Two equal sprockets carry 16 N m at 500 rpm, one to one, inside an indoor robot's track module. They run at 238.0 mm centres with a 72-pitch loop of #35 chain: 9.525 mm pitch, 5.08 mm bushes, 4.78 mm between the inner plates. Each sits on a 28.55 mm pilot, 2.8 mm or more high, and is held by six screws of 4.83 mm on a 47.625 mm circle. We need 1,200 a year.

The loop settles the tooth count. Two straight runs of 25 pitches take 238.1 mm each, and the 22 pitches left over wrap half of each wheel, so each has 22 teeth. The pitch diameter is 66.9 mm, and 16 N m pulls with 478 N.

Plate 3.175 mm thick leaves 0.8 mm on each side between the chain's inner plates, which forgives a small error in line. It also covers the full height of the 2.8 mm pilot. I choose 7075-T6 for hard teeth at low weight; their wear still has to be tested.

A disc is laser-cut with its six 5.2 mm holes and screwed down through them. The 28.6 mm bore and the teeth are then milled in that one set-up, so the teeth run true to the pilot. The tooth seats have a 2.6 mm radius for the bushes, with straight flanks out to 72 mm.

The part in build123d (millimetres):

```python
"""Sprocket."""

from math import cos, hypot, pi, radians, sin, sqrt
from build123d import *

SHEET = 3.175
BOLT_CIRCLE = 47.625
BOLTS = 6
CLEAR_D = 5.2
CHAIN_PITCH = 9.525
SPROCKET_TEETH, SPROCKET_D, SPROCKET_BORE, SEAT_R, SEAT_ANGLE = 22, 72, 28.6, 2.6, 126
CHAIN_R = CHAIN_PITCH / (2 * sin(pi / SPROCKET_TEETH))


def polar(centre, radius, angle):
    return centre[0] + radius * cos(radians(angle)), centre[1] + radius * sin(radians(angle))


def sprocket_gap():
    """One side of a tooth gap that lies on +x: its root, the end of its ISO 606 seat, and the tip corner of its straight flank."""
    seat = polar((CHAIN_R, 0), SEAT_R, 180 - SEAT_ANGLE / 2)
    flank = 90 - SEAT_ANGLE / 2
    along = seat[0] * cos(radians(flank)) + seat[1] * sin(radians(flank))
    return (CHAIN_R - SEAT_R, 0), seat, polar(seat, sqrt(along**2 + (SPROCKET_D / 2) ** 2 - hypot(*seat) ** 2) - along, flank)


root, seat, tip = sprocket_gap()
with BuildSketch() as gap:
    with BuildLine():
        ThreePointArc((seat[0], -seat[1]), root, seat)
        out = polar(tip, 1, 90 - SEAT_ANGLE / 2)
        Polyline(seat, out, (out[0], -out[1]), (seat[0], -seat[1]))
    make_face()
with BuildPart() as part:
    with BuildSketch():
        Circle(SPROCKET_D / 2)
        with PolarLocations(0, SPROCKET_TEETH):
            add(gap.sketch, mode=Mode.SUBTRACT)
        Circle(SPROCKET_BORE / 2, mode=Mode.SUBTRACT)
        with PolarLocations(BOLT_CIRCLE / 2, BOLTS):
            Circle(CLEAR_D / 2, mode=Mode.SUBTRACT)
    extrude(amount=SHEET)

result = part.part
```
